- Spreads the force of a tight screw onto a narrow ring, in a coupling that turns at up to 3,000 rpm.
- Above it: a screw head with a flat face 9.6 mm across. The shank is 6.1 mm with a 0.25 mm radius under the head.
- Below it: a ring 11 mm outside, whose bore opens to 8.1 mm at the contact face.
- Force: 17 kN, steady.
- Round it: an 11.8 mm hole in a flange that tilts 1° about a point 37 mm to the side and 3.25 mm below the ring's face. They must not touch, even with this part pushed to one side.
- 24,000 a year, damp indoor air.

Head and ring overlap only between 8.1 and 9.6 mm, so part of the force has to cross an open mouth. About 46% of the head's contact area lies over it, which is 7.8 kN. At 1.5 mm thick the washer carries this at roughly 205 MPa in shear, with bending on top. Soft steel would dish into the mouth, so I use spring steel at 44 HRC.

The bore is 6.6 mm, just enough to clear the radius under the head. That radius should centre the washer as the screw is tightened; at worst it stays 0.25 mm aside on the shank. At 11 mm outside it covers the whole ring and has 0.4 mm round it in the flange's hole, so shift and tilt together still leave it free.

It is a flat ring, pierced and blanked from strip that is already hardened. That saves a furnace step and keeps it flat. Tumbling takes off the burrs, and it is blackened.

The model, in build123d:

```python
"""Washer."""

from build123d import *

WASHER_D, WASHER_BORE, WASHER_T = 11, 6.6, 1.5  # spring-hard, 44 HRC; its bore clears the neck's radius
UP = (Align.CENTER, Align.CENTER, Align.MIN)

with BuildPart() as washer:
    Cylinder(WASHER_D / 2, WASHER_T, align=UP)
    Hole(WASHER_BORE / 2)

result = washer.part
```
